A 5 kW induction coil, wound flat from litz wire, needs a carrier under the glass of a cooker. The winding is 52 mm inside, 220 mm outside and 6.5 mm high, in two rings with a 20 mm gap at 68 mm radius. Heights count from its underside.

Four M4 posts end 3.5 mm below, at 124 mm radius and 45, 135, 225 and 315 degrees; the glass lies 13 mm above. Eight ferrite bars, 70 × 20 × 6 mm, lie radially below the winding at 70 mm mean radius, every 45 degrees from zero. Two sprung sensors with 7 mm stems pass through at 68 mm radius, at 202.5 and 337.5 degrees. Both wire ends, 5.5 mm thick, go down through the carrier: the inner at 29.5 mm radius, 67.5 degrees, the outer at 106.5 mm radius, 112.5 degrees.

Winding and ferrites weigh 1.1 kg and ride in vans. Cooling air rises from below, and the part may reach 130 °C. The maker needs 2,000 a year.

The part sits in a strong alternating field, so metal would heat up and load the coil. Glass-filled PBT of V0 grade insulates, stands 130 °C and does not feed a fire. The rims, ribs and openings on one disc call for injection moulding.

The disc is 3 mm thick. Two 3 mm rims, 6.5 mm high, hold the winding with 0.5 mm of play at each edge. Below, pairs of ribs stand 20.4 mm apart and locate the 20 mm ferrites for gluing. They are 4 mm deep, so the bars stand 2 mm proud.

Between the ferrites the disc is opened for air: eight windows of 30 × 34 mm under the outer ring and eight slots of 16 × 10 mm under the inner. The sensor holes, 7.6 mm, lie between a window and a slot and let the stems float. The inner wire end has a 6 mm hole; the outer goes down through a window. Four rounded lugs carry the screws, each with a 0.5 mm pad that seats on its post. Rims and ribs taper for release.

CAD program (CadQuery, mm):

```python
"""Coil carrier. The winding lies between its two rims at z = 0; the ferrites lie between its ribs below."""

import math
import cadquery as cq

TUNNEL_Z = 136
TUNNEL_T = 1.5
COIL_D = 220
COIL_BORE = 52
COIL_T = 6.5
COIL_Z = 158
COIL_GAP, SENSOR_R = 20, (COIL_D + COIL_BORE) / 4  # two rings of turns; the sensors stand between them, under the hottest part of the pan
CARRIER_T, LUG_R, POST_H = 3, 124, 20
LUGS = [(LUG_R * math.cos(math.radians(a)), LUG_R * math.sin(math.radians(a))) for a in (45, 135, 225, 315)]
FERRITE, FERRITES, FERRITE_AT = (70, 20, 6), 8, 70  # 0.25 T at the crest of the current
HOLDER_STEM = 7


def polar(r, angle):
    return r * math.cos(math.radians(angle)), r * math.sin(math.radians(angle))


COIL_ENDS = [polar(COIL_BORE / 2 + 3.5, 67.5), polar(COIL_D / 2 - 3.5, 112.5)]
SENSORS = [polar(SENSOR_R, a) for a in (202.5, 337.5)]  # thermistor and cut-out


def revolved(*section):
    """Turns a half section (radius, z) about z."""
    return cq.Workplane("XZ").polyline(section).close().revolve(360, (0, 0, 0), (0, 1, 0))


outer, inner, t = COIL_D / 2 + 0.5, COIL_BORE / 2 - 0.5, CARRIER_T
seat = COIL_Z - (TUNNEL_Z - TUNNEL_T + POST_H)

carrier = (
    cq.Workplane("XY")
    .circle(outer + t)
    .extrude(-t)
    .polarArray(LUG_R - 8, 45, 360, len(LUGS))
    .slot2D(16 + 18, 18)
    .extrude(-t)
)
# cooling air for the outer ring
carrier = carrier.cut(
    cq.Workplane("XY")
    .polarArray(COIL_D / 2 - 15, 180 / FERRITES, 360, FERRITES)
    .rect(30, 34)
    .extrude(-t)
    .edges("|Z")
    .fillet(4)
)
# and for the inner
carrier = carrier.cut(
    cq.Workplane("XY")
    .polarArray(SENSOR_R - COIL_GAP / 2 - 7, 180 / FERRITES, 360, FERRITES)
    .slot2D(16, 10)
    .extrude(-t)
)
carrier = carrier.cut(cq.Workplane("XY").circle(inner - 2 * t).extrude(-t))

for r in (outer, inner - t):
    carrier = carrier.union(revolved((r, 0), (r + t, 0), (r + t - 0.2, COIL_T), (r + 0.2, COIL_T)))

cone = cq.Solid.makeCone(4.8, 5, seat - t)
carrier = carrier.union(
    cq.Workplane("XY", origin=(0, 0, -seat))
    .pushPoints(LUGS)
    .eachpoint(lambda loc: cone.moved(loc), useLocalCoordinates=True)
)

ribs = (
    cq.Workplane(cq.Plane(origin=(0, 0, -t), xDir=(1, 0, 0), normal=(0, 0, -1)))
    .center(FERRITE_AT, 0)
    .rarray(1, FERRITE[1] + 2.4, 1, 2)
    .rect(FERRITE[0], 2)
    .extrude(4, taper=2)
)
for i in range(FERRITES):
    carrier = carrier.union(ribs.rotate((0, 0, 0), (0, 0, 1), i * 360 / FERRITES))

carrier = carrier.pushPoints(SENSORS).hole(HOLDER_STEM + 0.6)
carrier = carrier.pushPoints(COIL_ENDS[:1]).hole(6)
carrier = carrier.pushPoints(LUGS).hole(4.5)

result = carrier
```
